- Turning body of a palletizing robot: it stands on the waist reducer and carries both shoulder drives.
- Datum: waist axis, height from the robot's feet; x forward, y left.
- Waist reducer below: 370 mm spigot, sixteen M12 on a 410 circle, face at z 298.
- Shoulder axis along y at x 260, z 742.5. Two reducers enter from outside: 284 spigots, sixteen M12 on 304, seated at y −150 and +210. The arms between them fill y −110 to 170.
- Upright waist motor at x −103, y 165, z 440: 130 spigot, four M12 on 215. Its gears run in oil below.
- Levelling-rod pin at x −5, z 883, on a face at y −208.
- Peak torque: 6,700 N·m at the waist, 7,840 at each shoulder. End stops at the shoulder: up to 46 kN on a damper.
- Waist end stop: a pin 50 mm across at x 280, y 0, seated 62 mm deep from z 348 upward. It takes 24 kN at peak torque.
- Brake-release panel on the left cheek: centre at x 232, z 457, face at y 252, ten M5.
- Cables rise through the middle. Dusty hall. 400 a year.

Two reducers must share one axis while the arms swing between them, so the frame is two upright cheeks on a round drum. Ductile iron, sand cast, makes this in one piece with the gear room cored inside the drum.

The cheeks stand 300 mm apart, which leaves 10 mm beside the arms. They are 46 mm thick and grow to 59 at the reducer rings, where a 30 mm seat remains under each reducer's flange. The casting lies with its cheeks flat, so their outlines draw with 1.5° draft, and an outer core forms the drum. Both reducer seats are bored in line.

A 22 mm deck closes the gear room. It has a central opening for the cables and a raised boss for the motor. A cast beam joins the cheeks ahead of the shoulder. It backs the two front dampers, so their blow goes into both cheeks. Each of the other three dampers sits on a lug of its own, on one cheek or the other. The levelling pin has a boss of its own on the right cheek, with a seat 40 across and 26 deep.

The model, in CadQuery:

```python
"""Frame."""

import math
import cadquery as cq


class Cut:
    def __init__(self, kind, up, places, d, depth):
        self.kind, self.up, self.places, self.d, self.depth = kind, up, places, d, depth


class Stop:
    def __init__(self, seat, angle, dampers, lug):
        self.seat, self.angle, self.dampers, self.lug = seat, angle, dampers, lug


def polar(radius, angle):
    return radius * math.cos(math.radians(angle)), radius * math.sin(math.radians(angle))


def ring(circle, count, first=0, centre=(0, 0)):
    return [(centre[0] + u, centre[1] + v) for u, v in (polar(circle / 2, first + 360 * k / count) for k in range(count))]


def at_y(y, points):
    return [(x, y, z) for x, z in points]


def at_z(z, points):
    return [(x, y, z) for x, y in points]


SHOULDER = (260, 742.5)
LEVEL_REAR = polar(300, 152)
LEVEL_LUG = (SHOULDER[0] + LEVEL_REAR[0], SHOULDER[1] + LEVEL_REAR[1])
ORIGIN = (0, 0)
UPRIGHT = cq.Location(cq.Plane.XZ())
DRAFT = 1.5
BLEND = 8
STOCK = 3
LEAD_IN = 0.8
PITCH = {3: 0.5, 4: 0.7, 5: 0.8, 6: 1, 8: 1.25, 10: 1.5, 12: 1.75, 16: 2, 20: 2.5, 24: 3}
CLEAR = {3: 3.4, 4: 4.5, 5: 5.5, 6: 6.6, 8: 9, 10: 11, 12: 13.5, 16: 17.5, 20: 22, 24: 26}
TAP_DRILL = {3: 2.5, 4: 3.3, 5: 4.2, 6: 5, 8: 6.8, 10: 8.5, 12: 10.2, 16: 14, 20: 17.5, 24: 21}
WAYS = {"+X": (1, 0, 0), "-X": (-1, 0, 0), "+Y": (0, 1, 0), "-Y": (0, -1, 0), "+Z": (0, 0, 1), "-Z": (0, 0, -1)}
GAUGE_D = 8  # each axis is at zero when a two-pin gauge enters the reamed holes on both sides of its joint
WAIST_MOTOR_SPIGOT, WAIST_MOTOR_CIRCLE = 130, 215
GEAR_MODULE = 3
PINION_TEETH = 24
WHEEL_TEETH = 106
WAIST_MOTOR_ANGLE = 122
WAIST_MOTOR_AT = polar(GEAR_MODULE * (PINION_TEETH + WHEEL_TEETH) / 2, WAIST_MOTOR_ANGLE)
WAIST_CASE_SCREWS = ring(410, 16, 11.25)
WAIST_SPIGOT = 370
SHOULDER_CASE_SCREWS = ring(304, 16, 11.25)
SHOULDER_SPIGOT = 284
SHOULDER_FLANGE = 325
PIN_ROOT_D, PIN_DEPTH = 40, 26  # the levelling rod's pull, 8.8 kN at most, presses up to 95 MPa on this seat's edge
EYE_W = 46
EYE_R = 48
BRACKET_PITCH = 36
DAMPER_HOLES = [(-22, 0), (22, 0)]


def bracket_screws(*brackets):
    """The two screws of each cable bracket, given as (u, v, the cable's heading)."""
    return [screw for u, v, heading in brackets for screw in ring(BRACKET_PITCH, 2, heading + 90, (u, v))]


def rim_screws(size, spans, centre=ORIGIN):
    """Screws round a gasketed cover, in so many even spans each way that the gasket stays squeezed between them."""
    us, vs = ([length * (k / count - 0.5) for k in range(count + 1)] for length, count in zip(size, spans))
    return [(centre[0] + u, centre[1] + v) for u in us for v in vs if u in (us[0], us[-1]) or v in (vs[0], vs[-1])]


def pin_seat(name, up, centre, y, boss, d, depth, screw, thread, kind="tap through"):
    """The blind seat of a pin or stub shaft, with the thread for its centre screw."""
    return {f"{name} face": Cut("face", up, at_y(y, [centre]), boss, STOCK),
            f"{name} seat": Cut("seat", up, at_y(y, [centre]), d, depth),
            f"{name} thread": Cut(kind, up, at_y(y - WAYS[up][1] * depth, [centre]), screw, thread)}


DRUM_R, DRUM_Z, DECK_Z, GEAR_ROOM_D, GEAR_ROOM_Z = 236, 298, 424, 356, 402
MOTOR_BOSS_R, MOTOR_BOSS_Z, WAIST_MOTOR_Z = 130, 356, 440
RIGHT_CHEEK, LEFT_CHEEK, CHEEK_T, CHEEK_WEB, CHEEK_RING_R = -120, 180, 60, 46, 188
REDUCER_SEAT = 30
FLOOR_Z0 = 404
RIGHT_CHEEK_OUTLINE = [(28, FLOOR_Z0, 14), (388, FLOOR_Z0, 34), (492, 897, 44), (160, 926, 300), (-112, 958, 62), (-22, 790, 300), (32, 610, 400)]
LEFT_CHEEK_OUTLINE = [(62, FLOOR_Z0, 14), (388, FLOOR_Z0, 34), (492, 897, 44), (250, 918, 100), (84, 770, 100), (84, 560, 300)]
FRAME_GAP = (-250, 520, DECK_Z, 980)
NOSE_OUTLINE, NOSE_HALF = [(200, 345), (356, 345, 16), (384, 418), (200, 418)], 56
NOSE_WEB_OUTLINE, NOSE_WEB_HALF = [(130, 376), (335, 386, 12), (350, 412), (130, 412)], 140
LIFTING_EYE, LIFTING_EYE_D = (437, 854), 40
CHEEK_WINDOW, CHEEK_WINDOW_W = ((195, 485), (295, 485)), 70
PANEL_AT = (232, 457)
PANEL_BOSS = (280, 92)
PANEL_Y = 252
PANEL_POCKET = (204, 56)
PANEL_DEPTH = 48
PANEL_SCREWS = rim_screws((244, 72), (4, 1))
GROMMET_D = 40
LEVEL_Y = -208
STOP_PIN_AT, STOP_PIN_Z, STOP_PIN_D, STOP_PIN_DEPTH = (280, 0), 348, 50, 62
STOPS = {"axis 2 front": Stop((398, 580), 90, (-37, 37), (-80, 80)), "axis 2 rear": Stop((63, 850), 32, (-69,), (RIGHT_CHEEK, -32)),
         "axis 3 up": Stop((135, 551), 105, (140,), (105, LEFT_CHEEK)), "axis 3 down": Stop((290, 572), 20, (140,), (105, LEFT_CHEEK))}
WAYS |= {name: (polar(1, stop.angle)[0], 0, polar(1, stop.angle)[1]) for name, stop in STOPS.items()}
STOP_BLOCK, STOP_BLEND = [(0, -34, 3), (0, 34, 3), (-48, 28, 12), (-48, -28, 12)], 4
STOP_BEAM = [(356, 496, 10), (402, 496, 10), (412, 556, 6), (356, 556, 6)]
DECK_SEAL = (110, 130, 12)
GUIDE_SCREWS = ring(150, 3, 62)
DECK_BRACKETS, DECK_EARTH = [(175, 16, 0), (125, 80, 180)], (160, -75)
DRAIN_PLUG, FILL_PLUG = (0, DRUM_R - 2, 336), (-110, -70, DECK_Z)
FRAME_DRAINS = [(x, y) for x in (250, 295, 340) for y in (-90, 90)]
CHEEK_THREADS = [(352, 530), (112, 516), (46, 680), (22, 780)]
FRAME_CUTS = {
    "drain holes": Cut("drill", "+Z", at_z(DECK_Z, FRAME_DRAINS), 8, 44),
    "left equipment threads": Cut("tap", "+Y", at_y(LEFT_CHEEK + CHEEK_WEB, CHEEK_THREADS[:2]), 8, 20),
    "right equipment threads": Cut("tap through", "-Y", at_y(RIGHT_CHEEK - CHEEK_WEB, CHEEK_THREADS), 8, CHEEK_WEB),
    "waist face": Cut("face", "-Z", at_z(DRUM_Z, [ORIGIN]), 2 * DRUM_R + 4, STOCK),
    "waist seat": Cut("seat", "-Z", at_z(DRUM_Z, [ORIGIN]), WAIST_SPIGOT, 36),
    "waist threads": Cut("tap", "-Z", at_z(DRUM_Z, WAIST_CASE_SCREWS), 12, 26),
    "stop pin face": Cut("bore", "-Z", at_z(STOP_PIN_Z - 4, [STOP_PIN_AT]), STOP_PIN_D + 6, 4),
    "stop pin seat": Cut("seat", "-Z", at_z(STOP_PIN_Z, [STOP_PIN_AT]), STOP_PIN_D, STOP_PIN_DEPTH),
    "waist motor face": Cut("face", "+Z", at_z(WAIST_MOTOR_Z, [WAIST_MOTOR_AT]), 2 * MOTOR_BOSS_R + 2, STOCK),
    "waist motor seat": Cut("seat", "+Z", at_z(WAIST_MOTOR_Z, [WAIST_MOTOR_AT]), WAIST_MOTOR_SPIGOT, 12),
    "waist motor threads": Cut("tap", "+Z", at_z(WAIST_MOTOR_Z, ring(WAIST_MOTOR_CIRCLE, 4, WAIST_MOTOR_ANGLE + 45, WAIST_MOTOR_AT)), 12, 20),
    "bracket threads": Cut("tap", "+Z", at_z(DECK_Z, bracket_screws(*DECK_BRACKETS)), 5, 12),
    "guide threads": Cut("tap", "+Z", at_z(DECK_Z, GUIDE_SCREWS), 6, 11),
    "earth thread": Cut("tap", "+Z", at_z(DECK_Z, [DECK_EARTH]), 6, 13),
    "fill plug thread": Cut("tap through", "+Z", [FILL_PLUG], 12, DECK_Z - GEAR_ROOM_Z),
    "plug seat": Cut("spot", "+Y", [(0, DRUM_R + 1, DRAIN_PLUG[2])], 20, 3),
    "plug thread": Cut("tap", "+Y", [DRAIN_PLUG], 12, 16),
    "plug passage": Cut("drill", "+Y", [DRAIN_PLUG], 8, 54),
    "deck seal seat": Cut("bore", "-Z", at_z(GEAR_ROOM_Z, [ORIGIN]), DECK_SEAL[1], DECK_Z - GEAR_ROOM_Z + 1),
    "stop pin screw hole": Cut("drill", "+Z", at_z(DECK_Z, [STOP_PIN_AT]), CLEAR[12], DECK_Z - STOP_PIN_Z - STOP_PIN_DEPTH + 1),
    "panel face": Cut("pad", "+Y", at_y(PANEL_Y, [PANEL_AT]), (PANEL_BOSS[0] + 2, PANEL_BOSS[1] + 2), STOCK),
    "panel cable hole": Cut("spot", "+Y", at_y(PANEL_Y - PANEL_DEPTH + 1, [PANEL_AT]), GROMMET_D, 27),
    "panel threads": Cut("tap", "+Y", at_y(PANEL_Y, [(PANEL_AT[0] + u, PANEL_AT[1] + v) for u, v in PANEL_SCREWS]), 5, 13),
    **{f"{name} damper threads": Cut("tap", name, [(stop.seat[0], y + u, stop.seat[1]) for y in stop.dampers for u, _ in DAMPER_HOLES], 6, 14) for name, stop in STOPS.items()},
    "gauge hole of the waist": Cut("ream", "-Y", [(0, -DRUM_R, 315)], GAUGE_D, 14),
    "gauge holes of the shoulder": Cut("ream", "+X", [(458, y, SHOULDER[1]) for y in (RIGHT_CHEEK - 18, LEFT_CHEEK + 18)], GAUGE_D, 16),
    **pin_seat("levelling pin", "-Y", LEVEL_LUG, LEVEL_Y, 104, PIN_ROOT_D, PIN_DEPTH, 10, EYE_W - PIN_DEPTH),
}
for hand, up, inner in (("left", "+Y", LEFT_CHEEK), ("right", "-Y", RIGHT_CHEEK)):
    outer, seat = inner + WAYS[up][1] * CHEEK_T, inner + WAYS[up][1] * REDUCER_SEAT
    FRAME_CUTS |= {
        f"{hand} ring face": Cut("face", up, at_y(outer - WAYS[up][1], [SHOULDER]), 2 * CHEEK_RING_R + 6, STOCK + 1),
        f"{hand} flange room": Cut("bore", up, at_y(outer, [SHOULDER]), SHOULDER_FLANGE + 2, CHEEK_T - REDUCER_SEAT),
        f"{hand} reducer seat": Cut("seat", up, at_y(seat, [SHOULDER]), SHOULDER_SPIGOT, REDUCER_SEAT + 4),
        f"{hand} reducer threads": Cut("tap through", up, at_y(seat, [(SHOULDER[0] + u, SHOULDER[1] + v) for u, v in SHOULDER_CASE_SCREWS]), 12, REDUCER_SEAT)}


def outline(points):
    """A closed outline through (u, v) corners; a third figure rounds that corner."""
    bends = []
    for before, (u, v, *radius), after in zip([points[-1], *points], points, [*points[1:], points[0]]):
        corner = cq.Vector(u, v)
        back, ahead = (cq.Vector(*before[:2]) - corner).normalized(), (cq.Vector(*after[:2]) - corner).normalized()
        if radius and radius[0]:
            half = math.acos(back.dot(ahead)) / 2
            leg, rise = radius[0] / math.tan(half), radius[0] / math.sin(half) - radius[0]
            bends.append([corner + back * leg, corner + (back + ahead).normalized() * rise, corner + ahead * leg])
        else:
            bends.append([corner])
    return joined(bends)


def joined(bends):
    edges = []
    for bend, following in zip(bends, [*bends[1:], bends[0]]):
        if len(bend) == 3:
            edges.append(cq.Edge.makeThreePointArc(*bend))
        if (following[0] - bend[-1]).Length > 1e-6:
            edges.append(cq.Edge.makeLine(bend[-1], following[0]))
    return cq.Wire.assembleEdges(edges)


def panel(u0, u1, v0, v1, radius=0):
    return outline([(u0, v0, radius), (u1, v0, radius), (u1, v1, radius), (u0, v1, radius)])


def centred(size, radius=0, centre=ORIGIN):
    return panel(centre[0] - size[0] / 2, centre[0] + size[0] / 2, centre[1] - size[1] / 2, centre[1] + size[1] / 2, radius)


def disc(radius, centre=ORIGIN):
    return cq.Wire.makeCircle(radius, cq.Vector(*centre), cq.Vector(0, 0, 1))


def oblong(ends, width):
    """A level slot round its two end centres, the left one first."""
    (u0, v), (u1, _) = ends
    r = width / 2
    return joined([[cq.Vector(u1, v - r), cq.Vector(u1 + r, v), cq.Vector(u1, v + r)],
                   [cq.Vector(u0, v + r), cq.Vector(u0 - r, v), cq.Vector(u0, v - r)]])


def upright(body):
    """The body with its plan turned into a side view."""
    return cq.Workplane(obj=body.val().moved(UPRIGHT))


def drafted(wire, z0, z1, edge=0, draft=DRAFT):
    """A plan outline drawn from z0 to z1 with foundry draft, its far edge rounded."""
    body = cq.Workplane("XY").add(wire).toPending().extrude(abs(z1 - z0), taper=draft)
    if edge:
        body = body.faces(">Z").edges().fillet(edge)
    if z1 < z0:
        body = body.mirror("XY")
    return body.translate((0, 0, z0))


def slab(wire, y0, y1, edge=0, parting=0, draft=DRAFT):
    """A side outline drawn from the parting to y0 on the right and to y1 on the left."""
    halves = [upright(drafted(wire, -parting, -y, edge, draft)) for y in (y0, y1) if y != parting]
    return halves[0].union(halves[1]) if len(halves) == 2 else halves[0]


def across(wire, y0, y1):
    """A side outline drawn straight from y0 to y1."""
    return slab(wire, y0, y1, parting=y0, draft=0)


def spun(points):
    """The solid of a half section given as (radius, z) corners."""
    return upright(cq.Workplane("XY").add(outline(points)).toPending().revolve(360, (0, 0, 0), (0, 1, 0)))


def blended(body, addition, radius):
    """The body with the addition joined on, and a fillet along the edges where they meet."""
    whole = body.union(addition)
    old = body.edges().vals() + addition.edges().vals()
    seams = cq.Compound.makeCompound(whole.edges().vals()).cut(*old).Edges()
    return whole.newObject(seams).fillet(radius)


def drill_point(d):
    return d / 2 / math.tan(math.radians(59))


def pilot(cut):
    """Diameter and depth of the drill that goes before a tap or a reamer."""
    if cut.kind == "ream":
        return cut.d - 0.3 if cut.d < 13 else round(cut.d) - 0.5, cut.depth + 0.6
    return TAP_DRILL[cut.d], cut.depth + (3 if cut.kind == "tap" else 4) * PITCH[cut.d]


def thread_depth(cut):
    return cut.depth + (2 * PITCH[cut.d] if cut.kind == "tap through" else 0)


def cutter(cut):
    """What one feature takes away, with its mouth at the origin."""
    if cut.kind == "pad":
        return drafted(centred(cut.d), 0, cut.depth + 1, draft=0)
    r, depth = cut.d / 2, cut.depth
    if cut.kind == "face":
        return spun([(0, 0), (r, 0), (r, depth + 1), (0, depth + 1)])
    if cut.kind == "seat":
        return spun([(0, 0), (0, -depth), (r, -depth), (r, -LEAD_IN), (r + LEAD_IN, 0)])
    if cut.kind in ("bore", "spot", "drill"):
        return spun([(0, 0), (0, -depth - drill_point(cut.d) * (cut.kind == "drill")), (r, -depth), (r, 0)])
    (d, deep), depth = pilot(cut), thread_depth(cut)
    return spun([(0, 0), (0, -deep - drill_point(d)), (d / 2, -deep), (d / 2, -depth), (r, -depth), (r, 0)])


def facing(place, up):
    """The place with its z along up."""
    x_dir = (0, 1, 0) if up in ("+X", "-X", *STOPS) else (1, 0, 0)
    return cq.Location(cq.Plane(origin=place, xDir=x_dir, normal=WAYS[up]))


def machine(body, cuts):
    """Takes a table of machined features out of the body."""
    for faces in (True, False):
        tools = [cutter(cut).val().moved(facing(place, cut.up)) for cut in cuts.values() if (cut.kind == "face") == faces for place in cut.places]
        if tools:
            body = body.cut(cq.Workplane("XY").newObject(tools))
    return body


def motor_boss():
    boss = spun([(0, MOTOR_BOSS_Z), (MOTOR_BOSS_R, MOTOR_BOSS_Z, 10), (MOTOR_BOSS_R, WAIST_MOTOR_Z + STOCK), (0, WAIST_MOTOR_Z + STOCK)])
    return boss.translate((*WAIST_MOTOR_AT, 0)).cut(drafted(disc(92), DECK_Z, DECK_Z + 30, draft=0))


def stop_lugs():
    """The beam between the cheeks, and the lugs that back the dampers."""
    lugs = across(outline(STOP_BEAM), RIGHT_CHEEK, LEFT_CHEEK)
    for stop in STOPS.values():
        place = cq.Location(cq.Vector(*stop.seat), cq.Vector(0, 0, 1), stop.angle)
        lugs = lugs.union(across(outline(STOP_BLOCK).moved(place), *stop.lug))
    return lugs


def frame_form():
    right, left = RIGHT_CHEEK - CHEEK_WEB, LEFT_CHEEK + CHEEK_WEB
    form = (
        slab(outline(RIGHT_CHEEK_OUTLINE), right, 0, 8)
        .union(slab(outline(LEFT_CHEEK_OUTLINE), 0, left, 7))
        .union(slab(disc(CHEEK_RING_R + 5, SHOULDER), RIGHT_CHEEK - CHEEK_T - STOCK, LEFT_CHEEK + CHEEK_T + STOCK))
    )
    form = blended(form, slab(disc(EYE_R + 6, LEVEL_LUG), LEVEL_Y - STOCK, 0), BLEND)
    form = blended(form, slab(centred(PANEL_BOSS, 16, PANEL_AT), left - 10, PANEL_Y + STOCK, parting=left - 10), BLEND)
    drum = spun([(0, DRUM_Z - STOCK), (DRUM_R, DRUM_Z - STOCK), (DRUM_R, 348, 6), (DRUM_R - 14, 362, 6), (DRUM_R - 14, DECK_Z, 14), (0, DECK_Z)])
    form = blended(form, drum, BLEND)
    form = blended(form, motor_boss(), BLEND)
    form = blended(form, slab(outline(NOSE_OUTLINE), -NOSE_HALF, NOSE_HALF, 10), BLEND / 2)
    form = blended(form, slab(outline(NOSE_WEB_OUTLINE), -NOSE_WEB_HALF, NOSE_WEB_HALF, 6), BLEND / 2)
    pocket = slab(centred(PANEL_POCKET, 12, PANEL_AT), PANEL_Y - PANEL_DEPTH, PANEL_Y + STOCK, 4, PANEL_Y + STOCK, 2)
    return form.union(stop_lugs()).cut(pocket)


def frame_core():
    """The room between the cheeks, their bores, the right one's window, and the gear room in the drum."""
    core = across(panel(*FRAME_GAP), RIGHT_CHEEK, LEFT_CHEEK).cut(stop_lugs())
    roots = [edge for cheek in core.faces("|Y").vals() for root in cheek.innerWires() for edge in root.Edges()]
    core = core.newObject(roots).fillet(STOP_BLEND).cut(motor_boss())
    mouth, room = WAIST_SPIGOT / 2 - 4, GEAR_ROOM_D / 2
    gear_room = spun([(0, DRUM_Z - 60), (mouth, DRUM_Z - 60), (mouth, DRUM_Z + 50), (room, GEAR_ROOM_Z, 6), (61, GEAR_ROOM_Z), (61, DECK_Z - 6), (67, DECK_Z), (67, DECK_Z + 30), (0, DECK_Z + 30)])
    pinion_room = spun([(0, 352), (14, 352), (30, 369), (96, 369, 8), (96, 414, 8), (61, 414), (61, WAIST_MOTOR_Z + 30), (0, WAIST_MOTOR_Z + 30)])
    return (
        core.union(slab(disc(143, SHOULDER), RIGHT_CHEEK - 110, LEFT_CHEEK + 110))
        .union(slab(disc(LIFTING_EYE_D / 2 + 4, LIFTING_EYE), RIGHT_CHEEK - 80, LEFT_CHEEK + 80))
        .union(slab(oblong(CHEEK_WINDOW, CHEEK_WINDOW_W), RIGHT_CHEEK - 90, RIGHT_CHEEK + 1, parting=RIGHT_CHEEK + 1))
        .union(gear_room)
        .union(pinion_room.translate((*WAIST_MOTOR_AT, 0)))
        .union(slab(disc(26, LEVEL_LUG), LEVEL_Y + EYE_W, RIGHT_CHEEK, 8, RIGHT_CHEEK))
    )


result = machine(frame_form().cut(frame_core()), FRAME_CUTS)
```
